- Holds the table handwheel of a tool grinder on its shaft. It is tightened and loosened by hand, without a tool.
- Handwheel: flat hub face, 48 mm in diameter. All positions start here.
- Shaft: M12 thread from 2 to 13 mm in front of the hub face.
- Room: the wheel's handle, 16 mm thick, stands at 52 mm radius, and fingers must pass between it and this part.
- Load: when oil pulls the shaft back, this part drags the wheel along and holds it against its stop, with up to 276 N.
- Dust and oil on the operator's hands.
- 200 pieces a year.

Hand tightening decides the shape. A rim of 58 mm gives the fingers leverage and still leaves 44 - 29 = 15 mm to the handle. Twelve flutes, cut 1.5 mm deep by an 8 mm cutter, keep oily fingers from slipping.

It is turned from C45 bar and blackened. The flat base is about 45 mm across and so bears on nearly the whole hub face.

The M12 hole is blind and 17 mm deep, 4 mm deeper than the shaft reaches, so the base seats before the shaft touches bottom. The rim's front face is only about 16 mm from the hub, so a nose in the middle, ending 27 mm from the hub, closes the hole and keeps grit off the thread.

The load is small: 276 N / 84 mm² = 3.3 N/mm² on the stress area of the M12 thread.

The part in CadQuery (millimetres):

```python
"""Handwheel knob. The table handwheel's nut."""

import cadquery as cq

HAND_FLUTES = (8, 31.5, 12)  # the grip of a knob: d, radius, count
KNOB_THREAD = 17


def spun(corners, r):
    """A section of (diameter, z) turned about z."""
    points = [(d / 2, z) for d, z in corners]
    section = cq.Sketch().polygon([*points, points[0]]).vertices("not <X").fillet(r)
    return cq.Workplane("XZ").placeSketch(section).revolve(360, (0, 0, 0), (0, 1, 0))


def flutes(grip, zs):
    d, radius, count = grip
    return (
        cq.Workplane("XY", origin=(0, 0, zs[0]))
        .polarArray(radius, 180 / count, 360, count)
        .circle(d / 2)
        .extrude(zs[1] - zs[0])
    )


knob = spun([(0, 0), (46, 0), (58, 2), (58, 12), (50, 15), (28, 16), (24, 25), (0, 27)], r=1.5)
knob = knob.cut(flutes(HAND_FLUTES, (0, 17)))
knob = knob.cut(cq.Workplane("XY").circle(12 / 2).extrude(KNOB_THREAD))

result = knob
```
